An air piston swings this lever, and the gripper finger bolted under it, 15° inward. Positions are in mm from its pivot, a 2.5 hardened dowel.

It works in a fork 4.6 wide, whose cheeks end 3.5 outward and 8 down, that corner rounded to 5. The floor is 0.6 outward above 6.5 up (open stop), 2.45 inward at 3 to 4 up and 8.5 inward below 0.5 (shut stop). The piston's flat nose, in an 8 bore 13 up, starts 0.6 inward and pushes with 40 N over 3.5. A return spring, 4 outside and 2.8 inside, presses down with up to 15.4 N, 5.4 inward and 5 down.

The finger, 8 wide, meets the lever 8.5 down. Two M3 x 8 cap screws, 12.8 and 20.8 outward, hold it; it must shift 3.2 either way in 1.6 steps. The part pushes it outward with 15 N, 31.5 down. We need 4,000 a year.

The lever rubs on a dowel and on a piston, so I choose 7075-T6 with hard anodising, milled from plate.

The part in the fork is 4.4 mm wide. Its tail carries a crown of 4 mm radius, so the flat nose bears on a line that stays within 1 mm of the piston's axis. The tail is 2.9 mm thick just above the hub: 40 N x 10 mm / 6.2 mm³ = 65 MPa, far below yield.

Inward, a toe carries the spring. A tang 1.6 x 0.8 mm stands inside its coils and keeps the foot in place. The toe's end is cut at the swing angle, so it lands flat on the fork's floor.

Outside the fork the arm widens to 8 mm, starting at a slant that clears the cheeks. It has 90 degree teeth at 1.6 mm pitch underneath, which set the steps, and a 3.2 mm slot for the screws. The slot leaves just over 1 mm of seat on each side under a screw head.

The part in build123d (millimetres):

```python
"""Lever."""

from math import cos, hypot, radians, sin
from build123d import *

EDGE = 0.3  # edge break on the anodised pieces
LEAD_IN = 0.3  # on the bores, forks and tongues that fit
SWING = 15  # closing angle of a jaw
TOE_FLOOR_X = -8.5  # the lever's toe lands flat on it when the jaw is shut
PIN_D = 2.5
PIN_PLAY = 0.05  # in the lever; its hard anodising takes half of this
PIN_ENTRY_D = PIN_D + PIN_PLAY + 2 * LEAD_IN
TOOTH_PITCH = 1.6
TOOTH_CREST = 0.2
TOOTH_DEPTH = (TOOTH_PITCH - TOOTH_CREST) / 2
SEAT_DROP = 8.5  # pitch line under the pivot
TAIL_W = 4.4
TAIL_H = 15
TAIL_FACE_X = 0.6  # lies on the floor of the fork when the jaw is open
TAIL_TIP_X = 2
TAIL_BACK_X = 3.5
TAIL_BEND_Z = 4
TAIL_BEND_R = 20
TAIL_TIP_R = 0.5
CROWN_R = 4  # the piston bears along a line on this crown of the tail
CROWN_H = 1.2
CROWN_X = TAIL_FACE_X + CROWN_R - CROWN_H
CROWN_Z = 14  # the line passes the piston's axis at four fifths of the swing
HUB_R = 2.3
HUB_FILLET = 2
TOE_DROP = 5  # the spring's seat under the pivot
TOE_FILLET = 1
TANG_L = 0.8  # stands in the spring's last coils
TANG_W = 1.6
TANG_H = 1.4
ARM_W = 8
ARM_L = 27.5
ARM_DROP = 4  # top of the arm under the pivot
ARM_FILLET = 3.5
ARM_START = TAIL_BACK_X + ARM_FILLET
ARM_END_R = 1
LEAD_END_X = 5  # the chamfers of the tail end here
SLOT_W = 3.2
SLOT_FROM = 9.2
SLOT_TO = 24.2
LEVER_ROOT_Z = -SEAT_DROP + TOOTH_PITCH / 4
LEVER_CREST_Z = LEVER_ROOT_Z - TOOTH_DEPTH
LEVER_GROOVES = 16
LEVER_GROOVE_X = ARM_L - (LEVER_GROOVES - 1) * TOOTH_PITCH  # the innermost one


def toe_x(z):
    """The end of the lever's toe at height z; it leans by the swing."""
    return (TOE_FLOOR_X - z * sin(radians(SWING))) / cos(radians(SWING))


SPRING_D = 4
SPRING_X = -5.4  # its axis, from the pivot


def near(a, b):
    return abs(a - b) < 1e-4


def tooth_grooves(first_x, count, root_z, way):
    """A row of V-grooves that open upward (way 1) or downward (way -1)."""
    half = TOOTH_DEPTH + TOOTH_CREST / 4
    with BuildSketch(Plane.XZ, mode=Mode.PRIVATE) as grooves:
        with Locations(*[(first_x + k * TOOTH_PITCH, root_z) for k in range(count)]):
            Polygon((0, 0), (way * half, way * half), (-way * half, way * half), align=None)
    return grooves.sketch


def lever_outline():
    """Side view of the lever, without its teeth and its tang."""
    with BuildSketch(mode=Mode.PRIVATE) as outline:
        with Locations((CROWN_X, CROWN_Z)):
            Circle(CROWN_R)
        with Locations((TAIL_FACE_X, TAIL_H)):
            Rectangle(CROWN_R, TAIL_H, align=(Align.MAX, Align.MAX), mode=Mode.INTERSECT)
        with BuildLine():
            FilletPolyline((TAIL_FACE_X, 0), (TAIL_FACE_X, TAIL_H), (TAIL_TIP_X, TAIL_H), (TAIL_BACK_X, TAIL_BEND_Z), (TAIL_BACK_X, -ARM_DROP),
                           (ARM_L, -ARM_DROP), (ARM_L, LEVER_CREST_Z), (LEVER_GROOVE_X + TOOTH_DEPTH, LEVER_CREST_Z), (LEVER_GROOVE_X, LEVER_ROOT_Z),
                           (toe_x(LEVER_ROOT_Z), LEVER_ROOT_Z), (toe_x(-TOE_DROP), -TOE_DROP), (-HUB_R, -TOE_DROP), (-HUB_R, 0),
                           radius=(0, 0, TAIL_TIP_R, TAIL_BEND_R, ARM_FILLET, ARM_END_R, 0, 0, 0, 0, 0, TOE_FILLET, 0), close=True)
        make_face()
        Circle(HUB_R)
        fillet(outline.vertices().filter_by(lambda v: near(hypot(v.X, v.Y), HUB_R) and near(v.X, TAIL_FACE_X)), HUB_FILLET)
        crown_foot, crown_top = outline.vertices().filter_by(lambda v: near(hypot(v.X - CROWN_X, v.Y - CROWN_Z), CROWN_R)).sort_by(Axis.Y)
        fillet(crown_foot, HUB_FILLET)
        fillet(outline.vertices().sort_by_distance(crown_top)[0], TAIL_TIP_R)
    return outline.sketch


with BuildPart() as lever:
    with BuildSketch(Plane.XZ):
        add(lever_outline())
    extrude(amount=TAIL_W / 2, both=True)
    chamfer(lever.edges().filter_by(lambda e: near(abs(e.center().Y), TAIL_W / 2) and e.center().Z > LEVER_ROOT_Z + EDGE), LEAD_IN)
    with BuildSketch(Plane.XZ):
        add(lever_outline())
        split(bisect_by=Plane.YZ.offset(LEAD_END_X))
    extrude(amount=TAIL_W / 2, both=True)

    # tang on the toe, which holds the foot of the spring
    with BuildSketch(Plane.XZ) as tang:
        with Locations((SPRING_X, -TOE_DROP)):
            Rectangle(TANG_L, TANG_H, align=(Align.CENTER, Align.MIN))
            Rectangle(SPRING_D - EDGE, EDGE, align=(Align.CENTER, Align.MAX))
        corners = tang.vertices().filter_by(lambda v: near(abs(v.X - SPRING_X), TANG_L / 2)).group_by(Axis.Y)
        fillet(corners[0], TOE_FILLET)
        fillet(tang.vertices().group_by(Axis.Y)[-1], EDGE)
    extrude(amount=TANG_W / 2, both=True)

    # the wide arm starts at a slant, which clears the fork's cheeks
    with BuildPart() as arm:
        with BuildSketch(Plane.XZ) as side:
            Polygon((ARM_START, -ARM_DROP), (LEVER_GROOVE_X, LEVER_ROOT_Z), (LEVER_GROOVE_X + TOOTH_DEPTH, LEVER_CREST_Z),
                    (ARM_L, LEVER_CREST_Z), (ARM_L, -ARM_DROP), align=None)
            fillet(side.vertices().group_by(Axis.X)[-1].sort_by(Axis.Y)[-1], ARM_END_R)
        extrude(amount=ARM_W / 2, both=True)
        chamfer(arm.edges().filter_by(lambda e: near(abs(e.center().Y), ARM_W / 2) and e.center().Z > LEVER_ROOT_Z), EDGE)

    extrude(tooth_grooves(LEVER_GROOVE_X + TOOTH_PITCH, LEVER_GROOVES - 1, LEVER_ROOT_Z, -1), ARM_W, both=True, mode=Mode.SUBTRACT)
    with BuildSketch(Plane.XY.offset(LEVER_CREST_Z)):
        SlotCenterPoint(((SLOT_FROM + SLOT_TO) / 2, 0), (SLOT_TO, 0), SLOT_W)
    extrude(amount=-LEVER_CREST_Z, mode=Mode.SUBTRACT)
    with Locations(Plane.XZ.offset(TAIL_W / 2), Plane.ZX.offset(TAIL_W / 2)):
        CounterSinkHole((PIN_D + PIN_PLAY) / 2, PIN_ENTRY_D / 2, TAIL_W, 90)

result = lever.part
```
